- Joins a tractor's range lever to the shaft that it turns; 1,500 a year.
- Shaft: 13.95 mm across, with a 5 mm cross hole 10.5 mm from its outer end. A 5 x 28 mm spring pin goes through it.
- Lever: a 12 mm S355 bar, square to the shaft and in the plane of the pin. Seen along the shaft, it stands 75° from the pin.
- A fixed plate lies 11.5 mm inward from the pin's centre. Two bolt heads on it, 10 mm across flats, are centred 18.5 mm to either side of the shaft.
- Load: 250 N at the lever's tip, 156 mm from the shaft's axis.
- Outdoors, with mud and washing.
- The lever is never taken off the hub.

Since lever and hub never part, they are welded, which calls for a weldable steel: S355, like the bar. The hub is turned, 22 mm across with a 14 mm bore, so the wall is 4 mm.

A flat-bottomed recess, 12.1 mm across with its floor 9 mm from the axis, seats the bar squarely for welding and still leaves 2 mm over the bore. At 21 mm long the hub has 4.5 mm beside the bar at each end, chamfers included, for the 4 mm bead, ends flush with the shaft, and runs 1 mm clear of the plate. It also passes between the bolt heads.

The shove gives 250 x 156 = 39 Nm. Across a 14 mm shaft that is 2.8 kN at each side of the 5 mm pin. The pin's hole is drilled through the middle, at 75° to the lever, so the lever's angle is set by the drilling and not at assembly. Paint covers the outside.

CAD program (CadQuery, mm):

```python
"""Lever hub. About z; the lever stands on a spot face toward -y."""

import cadquery as cq

PIN_D = 5
BAR_HOLE = 12.1
SHAFT_BORE = 14
HUB_D = 22
HUB_L = 21
HUB_SEAT = 9
HUB_CHAMFER = 1
SIDE_LEAN = 15

hub = (
    cq.Workplane("XY")
    .cylinder(HUB_L, HUB_D / 2)
    .edges("%CIRCLE")
    .chamfer(HUB_CHAMFER)
    .faces(">Z")
    .workplane()
    .hole(SHAFT_BORE)
)

pin_hole = (
    cq.Workplane("YZ")
    .circle(PIN_D / 2)
    .extrude(HUB_D, both=True)
    .rotate((0, 0, 0), (0, 0, 1), -SIDE_LEAN)
)

spot_face = (
    cq.Workplane("XZ")
    .workplane(offset=HUB_SEAT)
    .circle(BAR_HOLE / 2)
    .extrude(HUB_D)
)

result = hub.cut(pin_hole).cut(spot_face)
```
